Facing plate for an arched recess in the back of a plastic water tank. It also gives a safety lever something to hook. Coordinates lie in the recess's sloping plane: u from the middle, v up the slope.

- Recess edge: u ±197 up to v 66, narrowing to ±170 at v 124, with a rounded crown below v 198. The recess's sides run into the plane by a 5 mm radius.
- The tank touches the plane only above v 72. Lower down its wall falls away and leaves a gap.
- Threaded inserts M5 at (±152, 72) and (±84, 146).
- The lever, 3 thick at u 160 to 163, crosses the plane up to v 30.5, where its own weight rests it against the panel, and hooks up behind it to v 39.6. It stays on the machine when the tank slides off up the slope.
- Lever load: 40 N, from braking the full tank at 1.3 m/s².
- Wet cleaning; 400 a year.

The lever needs a stiff edge to catch, and the tank's plastic isn't there: below v 72 the wall has fallen away. So the panel runs on down to v 0 as a free skirt, and the lever's nose hooks behind it.

Flat S235 sheet, 2 mm thick, is stiff enough. The 40 N act about 38 mm below the lower screws, a moment of only 1.5 N m. The laser cuts the arch without tooling, and powder coat keeps off rust.

The outline follows the recess 5 mm inside its edge, and so ends where the radius at the foot of the sides begins: the plate lies flat. That leaves no play for a moulded tank's tolerance, but a side 2 mm too narrow lifts the plate's edge by only 0.4 mm. The lever's slot is 8 wide for a 3 mm blade, and reaches v 30.5. It is open at the bottom, so that the panel can slide up off the lever together with its tank. Four 5.5 mm holes take the M5 screws.

CAD program (OpenSCAD, mm):

```openscad
// Arch panel. In the axes of the arch's back wall.

$fn = 96;
ARC_STEPS = 48;
eps = 0.01;

CLEAR_5 = 5.5;
RECESS_HALF = 197;
RECESS_CORNER = 5;
ARCH = [[RECESS_HALF, 66, 25], [175, 94, 25], [170, 124, 40], [0, 198, 300]]; // the recess's edge in its back wall; it steps out beside the lock lever
ARCH_SCREWS = [[152, 72], [-152, 72], [84, 146], [-84, 146]];

SHEET = 3;
THIN = 2;
LOCK_X = 160;
LOCK_SLOT = [LOCK_X + SHEET / 2, 12.75, 8, 35.5, 2]; // open below, so that the panel slides off the lever with its tank

function unit(v) = v / norm(v);
function spot(c) = [c[0], c[1]];

// Points of the arc that rounds a corner.
function corner(before, here, after, radius) =
    let (
        a = unit(before - here),
        b = unit(after - here),
        half = acos(a * b) / 2,
        centre = here + unit(a + b) * radius / sin(half),
        start = here + a * radius / tan(half) - centre,
        from = atan2(start[1], start[0]),
        turn = (cross(a, b) < 0 ? 1 : -1) * (180 - 2 * half)
    )
    [for (i = [0:ARC_STEPS])
        let (angle = from + turn * i / ARC_STEPS)
        centre + radius * [cos(angle), sin(angle)]];

// An area inside corners [u, v, radius].
module outline(corners) {
    n = len(corners);
    polygon([for (k = [0:n - 1])
        let (
            here = spot(corners[k]),
            before = spot(corners[(k + n - 1) % n]),
            after = spot(corners[(k + 1) % n]),
            radius = corners[k][2]
        )
        each radius > 0 ? corner(before, here, after, radius) : [here]]);
}

// The right half of a symmetric outline, completed by its mirror image.
function both_sides(corners) = concat(
    corners,
    [for (k = [len(corners) - 1:-1:0])
        let (c = corners[k])
        if (c[0] != 0) [-c[0], c[1], c[2]]]
);

// A rectangle about [u, v].
module pad(u, v, width, height, radius) {
    translate([u, v])
        offset(r = radius)
            square([width - 2 * radius, height - 2 * radius], center = true);
}

// The arch, in its back wall.
module arch_outline(foot, grow) {
    offset(delta = grow)
        outline(both_sides(concat([[RECESS_HALF, foot, 0]], ARCH)));
}

difference() {
    linear_extrude(THIN)
        arch_outline(-RECESS_CORNER, -RECESS_CORNER);

    translate([0, 0, -eps])
        linear_extrude(THIN + 2 * eps)
            pad(LOCK_SLOT[0], LOCK_SLOT[1], LOCK_SLOT[2], LOCK_SLOT[3], LOCK_SLOT[4]);

    for (s = ARCH_SCREWS)
        translate([s[0], s[1], -eps])
            cylinder(d = CLEAR_5, h = THIN + 2 * eps);
}
```
